A 25 mm cylinder pin in a roller arm's levers must neither turn nor creep out, and its grease nipple, in the pin's end, must stay in reach. The part that holds it is welded to that end and lies flat on the outer lever. The lever has an M10 thread 30 mm from the pin's axis, toward the arm's hub, whose surface begins 62 mm from the axis. The cylinder pushes with 55 kN and rocks on the pin, so friction tries to turn it with about 100 Nm. Mud and bark scrape past. Two go into each head, 80 a year.

One screw is enough, since the weld already keeps pin and plate together. At 30 mm from the axis, 100 Nm puts 3.3 kN on the M10 screw. Over its 58 mm² that is 57 MPa.

I cut the plate by laser from 10 mm S355, and the 42CrMo4 pin is preheated before they are welded. That thickness gives the pin's end a deep seat, so the plate can't tip.

The outline wraps two circles. Round the pin the radius is 21 mm, which leaves about 8 mm of steel outside the 25.3 mm hole. Round the screw it is 16 mm. The far end therefore lies 46 mm from the axis, 16 mm short of the hub.

The pin's hole goes right through, so the pin's end and its nipple stay open to the grease gun. The screw's hole is 11 mm, which allows for a pin welded slightly out of place.

The part in CadQuery (millimetres):

```python
"""Lever flag."""

import math
import cadquery as cq

SLIP = 0.3  # a cut hole is this much larger than what is welded into it
CLEAR = {3: 3.4, 4: 4.5, 5: 5.5, 6: 6.6, 8: 9, 10: 11, 12: 13.5, 16: 17.5}
RAM_PIN = 25
FLAG_T = 10
SHORT_FLAG = 30

d = RAM_PIN
reach = SHORT_FLAG
radius = 21
tip_radius = max(radius - 5, 13)

# the straight sides touch both eyes at this angle from the x axis
touch = math.acos((radius - tip_radius) / reach)
c, s = math.cos(touch), math.sin(touch)

plate = (
    cq.Workplane("XY")
    .moveTo(radius * c, -radius * s)
    .lineTo(reach + tip_radius * c, -tip_radius * s)
    .threePointArc((reach + tip_radius, 0), (reach + tip_radius * c, tip_radius * s))
    .lineTo(radius * c, radius * s)
    .threePointArc((-radius, 0), (radius * c, -radius * s))
    .close()
    .moveTo(0, 0)
    .circle((d + SLIP) / 2)
    .moveTo(reach, 0)
    .circle(CLEAR[10] / 2)
    .extrude(FLAG_T)
)

result = plate
```
